A hydraulic cylinder lifts the receiving tube of our crystal puller. It hangs by its top flange from a bracket on the column: an upright plate with two equal cheeks. We need the cheek.

Measure from the cylinder's axis and the top of its flange. The upright plate's face is 140 mm behind the axis; the plate is 300 mm wide and reaches 220 mm up. Its bolts stand 82 mm either side of the axis, with heads of 24 mm, and must stay within reach of a key.

The flange takes four M16 screws from below, 125 mm either side of the axis, 15 and 90 mm behind it. They reach 30 mm up past the flange.

Between the cheeks the piston rod rises, and with it a gear 190 mm across, whose lowest position is 175 mm up.

The piston is 160 mm and the oil 40 bar, so the flange is pulled down with 80 kN. Dry hall. 400 cheeks a year.

Each cheek is a short cantilever with 40 kN at the cylinder's axis, 140 mm from the plate. At its root it is 30 mm thick and 200 mm high: 40,000 x 140 / (30 x 200² / 6) = 28 MPa. The bending fades toward the tip, so the cheek slopes down to 45 mm there.

The axis lies in front of both screws. The front one therefore carries more than its half, 40 x 90 / 75 = 48 kN, and the rear edge of the joint is pressed together. The threads are 38 mm deep for screws that reach 30 mm. The cheek runs 12 mm past the axis, so the front thread has solid metal round it.

At 30 mm thick its inner face is 110 mm from the axis. That clears the gear by 15 mm and the bolt heads by 16 mm.

S235 plate is stiff and strong enough at this stress and welds easily. It is flame-cut. The underside is milled and tapped only after welding, so that both cheeks meet the flange in one plane.

The part in build123d (millimetres):

```python
"""Hanger cheek.

x = 0 is the middle of its thickness, 125 mm beside the cylinder's axis. y runs from the axis back to the plate, z up from the flange's top."""

from build123d import *

CENTRE = ((0, 0),)


def grid(us, vs):
    return [(u, v) for u in us for v in vs]


PIVOT_OFF, PAD_T = 200, 30  # cylinder's axis from the column's face; thickness of the pad between column and plate
PAD_Y = PIVOT_OFF - PAD_T
HANGER_H = 220
CHEEK_YS = (15, 90)


def prism(sketch, a, b, axis="Z", mode=Mode.ADD):
    """Extrudes a sketch from a to b along an axis. It is drawn in (y, z) for X, (x, z) for Y and (x, y) for Z."""
    plane = {"X": Plane.YZ.offset(a), "Y": Plane.XZ.offset(-b), "Z": Plane.XY.offset(a)}[axis]
    extrude(plane * sketch, b - a, dir=plane.z_dir, mode=mode)


def outline(*corners):
    """A polygon; a third number rounds that corner."""
    points = [c[:2] for c in corners]
    clockwise = sum(p[0] * q[1] - q[0] * p[1] for p, q in zip(points, points[1:] + points[:1])) < 0
    with BuildSketch(mode=Mode.PRIVATE) as sketch:
        Polygon(*(points[::-1] if clockwise else points), align=None)
        for u, v, radius in (c for c in corners if len(c) == 3):
            fillet(sketch.vertices().sort_by_distance((u, v, 0))[0], radius)
    return sketch.sketch


def boss(d, a, b, at=CENTRE, axis="Z", mode=Mode.ADD):
    with BuildSketch(mode=Mode.PRIVATE) as sketch:
        with Locations(*at):
            Circle(d / 2)
    prism(sketch.sketch, a, b, axis, mode)


def bore(d, a, b, at=CENTRE, axis="Z"):
    boss(d, a, b, at, axis, Mode.SUBTRACT)


back = PAD_Y - 30
with BuildPart() as part:
    prism(outline((-12, 0), (back, 0), (back, HANGER_H - 20), (back - 20, HANGER_H - 20), (-12, 45)), -15, 15, "X")
    bore(16, 0, 38, grid([0], CHEEK_YS))

result = part.part
```
